Pesticide mist must not enter the electronics bay of a spray drone between the hub's level rim and the plastic canopy screwed down over it. From the hub's centre the rim's outer corners lie at (166, 31), (135, 65), (113, 126.5) and (48, 164) mm, mirrored about both axes; the rim is 3 mm wide, a frame begins 4 mm inside the outline, and six screws hold the canopy's 2 mm edge 1.3 mm above the rim. Over each of the hub's six arms the rim is broken by a notch 45 mm wide, which a rubber plug fills flush with the rim. The seal must stay in place when the canopy comes off for service, and 2,000 a year are needed.

The gap is set by the canopy's screws, so the seal only has to fill it without bowing a thin plastic shell. Closed-cell foam does that with little force and soaks up no liquid. At 2 mm thick it is squeezed 0.7 mm, about a third, which covers some unevenness in both rims.

The ring follows the hub's outline and is 3.2 mm wide. That covers the whole 3 mm rim yet stays 0.8 mm off the frame inside. Over the arms it bears on the rubber plugs and covers their joints with the rim. It is cut in one piece, so no corner has a joint to leak.

A steel-rule die cuts it from self-adhesive sheet. The adhesive holds it to the hub when the canopy is lifted.

The model, in OpenSCAD:

```openscad
// Canopy gasket. Self-adhesive closed-cell foam that keeps spray out at the rim

$fn = 96;

HUB_SIDE = [[48, -164], [113, -126.5], [135, -65], [166, -31], [166, 31], [135, 65], [113, 126.5], [48, 164]];
GASKET_T = 2;
GASKET_W = 3.2;
eps = 0.01;

// A whole outline from its right half, which is listed from front to rear.
function both_sides(side) =
    concat(side, [for (i = [len(side) - 1 : -1 : 0]) [-side[i][0], side[i][1]]]);

HUB_OUTLINE = both_sides(HUB_SIDE);

module gasket() {
    difference() {
        linear_extrude(GASKET_T)
            polygon(HUB_OUTLINE);
        translate([0, 0, -eps])
            linear_extrude(GASKET_T + 2 * eps)
                offset(delta = -GASKET_W)
                    polygon(HUB_OUTLINE);
    }
}

gasket();
```
